This is the inboard length of a drone's right aileron, 200 a year. Datum: the inner end of the hinge line, which lies in the upper skin; y runs along it, x aft.

- It must continue the wing's section: 52 mm from hinge to trailing edge and 14 mm deep at y 0, about 39 and 11 mm at y 370.
- At y 370 it meets the outer length, whose 12 mm spigot is glued inside it.
- An aramid strip, 0.2 mm thick, hinges it along the top. The wing's rear wall stands 0.6 mm ahead of the hinge line.
- It swings 20° up and down.
- A 2 mm pushrod hooks in at y 100, 3 mm aft of the hinge line and 22 mm below it, with up to 53 N.

Keep it light. It flies at up to 30 m/s, in sun and rain. Our printer takes 380 mm.

At 370 mm it just suits the printer, and at 200 a year printed PA12 needs no tool. It is a hollow wedge with 0.85 mm walls. Both ends are open, which lets the powder out and takes the outer length's spigot.

With the hinge at the top, the lower edge of the nose swings forward as the aileron droops. The nose is therefore bevelled by 32°, which leaves 12° at full droop and room for the folded hinge strip.

The horn is printed on, so there is no joint to work loose. It is 2.5 mm thick with a 2.2 mm eye; 53 N on a 2 mm rod is about 11 MPa of bearing. It spreads to a foot about 12 mm long on the underside, backed by a rib 2.5 mm thick across the whole hollow at y 100, in line with the horn and joined to all the walls. Without the rib, the skin behind that foot is too weak. The rod acts 9 mm below the skin, so the foot's rear end loads it with about 53 × 9 / 12 = 40 N, in the midst of 0.85 mm skin that spans 34 mm. Even if 30 mm of the aileron's length shares this, the skin bends at about 85 MPa, and PA12 breaks at about 48. The rib is about 8 mm deep there, and even the whole 53 × 9 = 480 N mm bends it at only 480 / (2.5 × 8² / 6) = 18 MPa. It adds about 0.5 g, and the powder still gets out at both ends. The outer length's spigot is solid and closes the far end, so a 4 mm hole through the rib vents the room between them; air shut in there would swell the thin skins in the sun.

CAD program (build123d, mm):

```python
"""Right inner aileron."""

import math
from bisect import bisect
from functools import cache
from build123d import *

SEAM = 0.09  # half the bond line between the aileron's two lengths
ROOT_Y = 103
HALF_SPAN = 1250
WING = [
    (ROOT_Y, 0, 304, 1),
    (415, 31, 311, 1),
    (700, 68, 317, 1),
    (900, 104, 322, 1),
    (1090, 159, 326, 1),
    (1188, 204, 332, 1),
    (1232, 246, 336, 0.9),
    (HALF_SPAN, 289, 337, 0.5),
]
UPPER_CURVE = (0.2, 0.2, -0.19)  # the section's shape terms, 12.5% thick
LOWER_CURVE = (0.13, -0.2, 0.11)
TRAILING_EDGE = 0.7  # each skin's share of the edge
AILERON_Y = (550, 1092)
AILERON_X = (262, 293)
AILERON_SERVO = 100  # from the aileron's inner end
AILERON_HORN = 22
AILERON_JOINT = 370
HINGE_GAP = 0.6
NOSE_BEVEL = 32
SURFACE_WALL = 0.85
HORN_X, HORN_T = 3, 2.5
ROD_D = 2


def even(rows, count, sizes):
    """Rows at even steps, on curves that pass through the given ones and never overshoot them."""
    steps = [math.hypot(b[0] - a[0], max(abs(b[i] - a[i]) for i in sizes)) for a, b in zip(rows, rows[1:])]
    rates = [[(v - u) / h for u, v in zip(a, b)] for a, b, h in zip(rows, rows[1:], steps)]
    slopes = [rates[0], *([2 * p * q / (p + q) if p * q > 0 else 0 for p, q in zip(a, b)] for a, b in zip(rates, rates[1:])), rates[-1]]
    out = []
    for i in range(count):
        s, k = i * sum(steps) / (count - 1), 0
        while k < len(steps) - 1 and s > steps[k]:
            s, k = s - steps[k], k + 1
        t, h = s / steps[k], steps[k]
        out.append(tuple((1 + 2 * t) * (1 - t) ** 2 * a + t * (1 - t) ** 2 * h * p + t * t * (3 - 2 * t) * b + t * t * (t - 1) * h * q
                         for a, b, p, q in zip(rows[k], rows[k + 1], slopes[k], slopes[k + 1])))
    return out


def between(rows, at):
    """The row at a place between two of the given ones."""
    k = min(max(bisect([r[0] for r in rows], at), 1), len(rows) - 1)
    t = (at - rows[k - 1][0]) / (rows[k][0] - rows[k - 1][0])
    return tuple(a + t * (b - a) for a, b in zip(rows[k - 1], rows[k]))


def ordinate(curve, u):
    """Height of a wing section over its chord, for a chord of one."""
    return math.sqrt(u) * (1 - u) * (curve[0] + curve[1] * u + curve[2] * u * u)


CURVES = {1: UPPER_CURVE, -1: LOWER_CURVE}
WING_ROWS = even(WING, 200, (1, 2))


def wing_height(side, x, y, wall=0.0):
    """z of the upper (1) or lower (-1) surface, or of one that lies a wall further in."""
    _, start, end, factor = between(WING_ROWS, y)
    high = lambda u: (end - start) * factor * ordinate(CURVES[side], u) + TRAILING_EDGE * u
    u = (x - start) / (end - start)
    return side * (high(u) - wall * math.hypot(1, (high(u) - high(u - 1e-4)) / (1e-4 * (end - start))))


HINGE_ENDS = [Vector(x, y, wing_height(1, x, y)) for x, y in zip(AILERON_X, AILERON_Y)]
AILERON_L = (HINGE_ENDS[1] - HINGE_ENDS[0]).length


def wedge(y, chord, drop, thick, wall=0.0):
    """A control surface's section: hinged at its top, with a bevelled nose, and its trailing edge drop below the hinge."""
    top, bevel = (TRAILING_EDGE - drop) / chord, math.tan(math.radians(NOSE_BEVEL))
    under = (thick - drop - TRAILING_EDGE) / chord
    nose = HINGE_GAP + wall / math.cos(math.radians(NOSE_BEVEL))
    x0 = (nose + bevel * wall) / (1 + bevel * top)
    x1 = (nose + bevel * (thick - wall)) / (1 + bevel * under)
    end = min(chord, (thick - 2 * wall - 1.2) / (under - top))
    return Face(Wire.make_polygon([(x0, y, top * x0 - wall), (end, y, top * end - wall), (end, y, under * end - thick + wall), (x1, y, under * x1 - thick + wall)]))


def control_surface(ends, along, horn):
    """A hollow wedge, open at both ends, with the horn under it and a rib in line with the horn. ends: (y, chord, drop, thickness) twice."""
    thick = between(ends, along)[3]
    with BuildPart() as surface:
        loft([wedge(*end) for end in ends])
        with BuildSketch(Plane((0, along, 0), (1, 0, 0), (0, -1, 0))):
            with Locations((HORN_X, -horn)):
                Circle(3.6)
            with Locations((12, 2 - thick), (22, 3.5 - thick)):
                Circle(1)
            make_hull()
            with Locations((HORN_X, -horn)):
                Circle(ROD_D / 2 + 0.1, mode=Mode.SUBTRACT)
        extrude(amount=HORN_T / 2, both=True)
        for y0, y1 in ((ends[0][0] - 1, along - HORN_T / 2), (along + HORN_T / 2, ends[1][0] + 1)):  # the rib stays between the two hollows
            loft([wedge(*between(ends, y), SURFACE_WALL) for y in (y0, y1)], mode=Mode.SUBTRACT)
        with Locations(Pos(12, along, -0.6 * thick) * Rot(90, 0, 0)):  # vents the outer hollow, which the spigot closes
            Cylinder(2, HORN_T + 2, mode=Mode.SUBTRACT)
    return surface.part


AILERON_ENDS = [(y, between(WING_ROWS, p.Y)[2] - p.X, p.Z, p.Z - wing_height(-1, p.X, p.Y)) for y, p in zip((0, AILERON_L), HINGE_ENDS)]


@cache
def make_right_inner_aileron():
    return control_surface([AILERON_ENDS[0], between(AILERON_ENDS, AILERON_JOINT - SEAM)], AILERON_SERVO, AILERON_HORN)


result = make_right_inner_aileron()
```
